- The fitting between an arm tube and the port of a robot's elbow drive.
- Datum: the seat at the bottom of the port, z pointing into the tube.
- Port: 100 mm bore, 112 mm outside, 11 mm deep; sixteen radial M4 × 16 countersunk screws, sunk 0.3 mm, at z = 5, the first at 11.25°; a 4 mm slot at 0° for setting the angle. Rubber rings round the port need the space up to z = 12.
- Tube: 116 × 3 mm, drawn, with an untouched bore; it begins at z = 15.5. A 4 mm cross pin at 180°, z = 30, sets length and twist.
- Bending 200 N m, twist up to 450 N m.
- Cable cores run through, and must not meet a sharp step.
- Mass counts: it hangs 0.8 m from the shoulder.
- Yearly quantity 300.

Mass far out on the arm costs shoulder torque, so the piece is as short as its two joints allow: a spigot, a 3 mm collar and a lap. It is turned from hollow 6061 bar; a jig places the radial holes.

The spigot, 99.96 mm across, has a 7 mm wall for the M4 threads. Bending loads the worst screw by about 4 × 200 / (16 × 0.1) = 500 N.

The collar matches the tube's 116 mm. Beyond it the lap, 109.6 mm across and 30 mm long, slides into the tube with 0.4 mm on the diameter for epoxy. Its wall is only 2.5 mm, yet bending gives 200,000 / 22,000 = 9 MPa, and twist 0.8 MPa in the bond.

Inside, a cone joins the 86 mm bore to the wider lap. Two things there could chafe the cores. The lap's free end stands 2.7 mm in from the tube's bore, and a sharp inner edge would cut into them, so it has a 1.5 mm chamfer. And the port's 16 mm screws would end 3.3 mm inside the 86 mm bore: its designer is asked for M4 × 12, which stop 0.7 mm short of it and still hold in 6 mm of thread. The cross pin is pressed into a reamed hole in the lap.

CAD program (FreeCAD, mm):

```python
"""Upper arm end. The port's seat lies at z = 1 here, so the piece's levels are 1 mm more than the brief's."""

import math

import FreeCAD as App
import Part
from FreeCAD import Vector

FIT = 0.04  # play of a pilot or spigot, off the shaft
LAP_BOND = 0.4
LEAD = 0.5  # lead-in chamfer
EDGE_BREAK = 0.3  # cut edges that a hand meets are chamfered so much, or tumbled

# Medium joint
ring, band = 3, 10
gap = ring + band
neck = gap - 1
spigot = 100
radial = (16, 4)  # count and thread of the screws
pin = 4

UPPER_D = 116
UPPER_WALL = 3
LAP = 30
LAP_EDGE = 1.5  # chamfer inside a lap's free end, over which the cores run
COLLAR = 3
CROSS_PIN = (4, 6)  # diameter and length; one at each end of a tube sets the length and twist of the link
SPIGOT_WALL = 7
UPPER_PINS = (-90, 180)


def spread(count, half_step=False):
    return [(k + 0.5 * half_step) * 360 / count for k in range(count)]


def polar(r, angle, z=0):
    return Vector(r * math.cos(math.radians(angle)), r * math.sin(math.radians(angle)), z)


def chamfered(points):
    """An outline of (r, z) or (r, z, chamfer), with its chamfers cut."""
    out = []
    for before, here, after in zip([points[-1], *points], points, [*points[1:], points[0]]):
        if len(here) != 3:
            out.append(here)
            continue
        for other in (before, after):
            run = math.dist(here[:2], other[:2])
            out.append(tuple(here[i] + (other[i] - here[i]) * here[2] / run for i in (0, 1)))
    return out


def turned(outline):
    points = [Vector(r, 0, z) for r, z in chamfered(outline)]
    face = Part.Face(Part.makePolygon(points + points[:1]))
    return face.revolve(Vector(0, 0, 0), Vector(0, 0, 1), 360)


def drilled(at, along, d, depth):
    return Part.makeCylinder(d / 2, depth + 1, at - along, along)


def spigot_holes(wall):
    """The threads for a neck's screws in the spigot that it holds, and the hole for its clocking pin, through a wall."""
    (count, m), r = radial, (spigot - FIT) / 2
    return ([drilled(polar(r, a, neck / 2), polar(-1, a), m, wall + 1) for a in spread(count, True)]
            + [drilled(Vector(r, 0, neck / 2), Vector(-1, 0, 0), pin - 0.01, wall + 1)])


def lap_hole(d, wall, z, angle):
    """For the cross pin, which is pressed into the lap."""
    return drilled(polar(d / 2 - wall, angle, z + LAP / 2), polar(-1, angle), CROSS_PIN[0] - 0.01, 5)


def tube_end_outline(d, wall):
    bore, lap, top = spigot / 2 - SPIGOT_WALL, (d - 2 * wall - LAP_BOND) / 2, gap + COLLAR
    return [(bore, 1, LEAD), ((spigot - FIT) / 2, 1, LEAD), ((spigot - FIT) / 2, gap),
            (d / 2, gap, EDGE_BREAK), (d / 2, top, EDGE_BREAK), (lap, top), (lap, top + LAP, LEAD),
            (lap - 2.5, top + LAP, LAP_EDGE), (lap - 2.5, top + 4), (bore, gap)]


def tube_end_holes(d, wall, angle):
    return spigot_holes(SPIGOT_WALL + 0.5) + [lap_hole(d, wall, gap + COLLAR, angle)]


d = UPPER_D
wall = UPPER_WALL
angle = UPPER_PINS[1]

end = turned(tube_end_outline(d, wall))
for hole in tube_end_holes(d, wall, angle):
    end = end.cut(hole)

result = end
Part.show(result)
```
